The front of a two-wheel teaching robot rests on this free-turning piece, whose axis lies across the robot, 6 mm above the floor. Two acetal arms hold it, 23.6 mm apart inside and just under 2 mm thick, each with a 3.3 mm round seat that is entered from below through a 2.5 mm mouth. A fixed plate lies 7.5 mm above the axis. At its front an arched wall comes down to 6.8 mm above the axis in the middle and 3.1 mm near the arms. Two screw bosses, 6 mm thick and 8 mm either side of the middle, reach down behind the roller, 4 mm from the axis. The load is 0.9 N at rest and 1.4 N when braking. It rolls forwards over mat edges 2 mm high, and is dragged sideways along its own axis whenever the robot turns on the spot. No grease is allowed. The robot's volume calls for 20,000 a year.

Rolling one way and sliding the other calls for a smooth belly that touches the floor only near its middle. I draw a spindle, 12 mm thick in the middle to suit the axis height and falling to 4 mm at the shoulders. They are 23 mm apart, so it floats about 0.3 mm each way between the arms. The belly passes the arched wall, and the slim flanks the bosses, with over 0.5 mm to spare. On a 2 mm edge this radius needs a push of 1.12 times the load, about 1 N.

The pins are 3 mm thick and 3.5 long: free in the 3.3 mm seats, yet 0.5 mm too thick to fall out of the mouths. Acetal slides on floors without grease. On acetal, as in these seats, it is a poor pair that tends to squeak and wear. The pressure is only 0.13 MPa (0.7 N on 3 x 1.8 mm), so I keep it for now, but wear in the seats is to be tested; if they wear or squeak, the roller is to be moulded in PBT.

A solid 12 mm belly would sink and cool slowly in the mould. Four pockets from each end core it out and leave a 1.2 mm web in the middle. They run along the axis, so the two mould halves form them as they open, without side cores.

The part in build123d (millimetres):

```python
"""Roller, drawn upright: its axis is z, and the origin is in its middle."""

from build123d import *

DRAFT = 1  # degrees; the pockets have half of it
ROLLER_WEB = 1.2
ROLLER_D = 12
ROLLER_L = 30
ROLLER_PIN = 3
ROLLER_SIDE = [(5.65, 2), (4.7, 4), (3.45, 6), (2.55, 8), (2, 11.5)]  # radius, distance from the middle
ROLLER_POCKETS, POCKET_R, POCKET = 4, 3.1, (2.7, 2.6)

shoulder, pin, end = ROLLER_SIDE[-1], ROLLER_PIN / 2, ROLLER_L / 2
with BuildPart() as roller:
    with BuildSketch(Plane.XZ):
        with BuildLine():
            Spline((ROLLER_D / 2, 0), *ROLLER_SIDE, tangents=((0, 1), (-0.05, 1)))
            Polyline(shoulder, (pin, shoulder[1]), (pin, end - 0.5), (pin - 0.5, end), (0, end), (0, 0), (ROLLER_D / 2, 0))
        make_face()
    revolve()
    with BuildSketch(Plane.XY.offset(ROLLER_WEB / 2)):  # the belly is cored out along the axis
        with PolarLocations(POCKET_R, ROLLER_POCKETS, 45):
            RectangleRounded(*POCKET, 0.5)
    extrude(amount=shoulder[1], taper=-DRAFT / 2, mode=Mode.SUBTRACT)
    mirror(about=Plane.XY)

result = roller.part
```
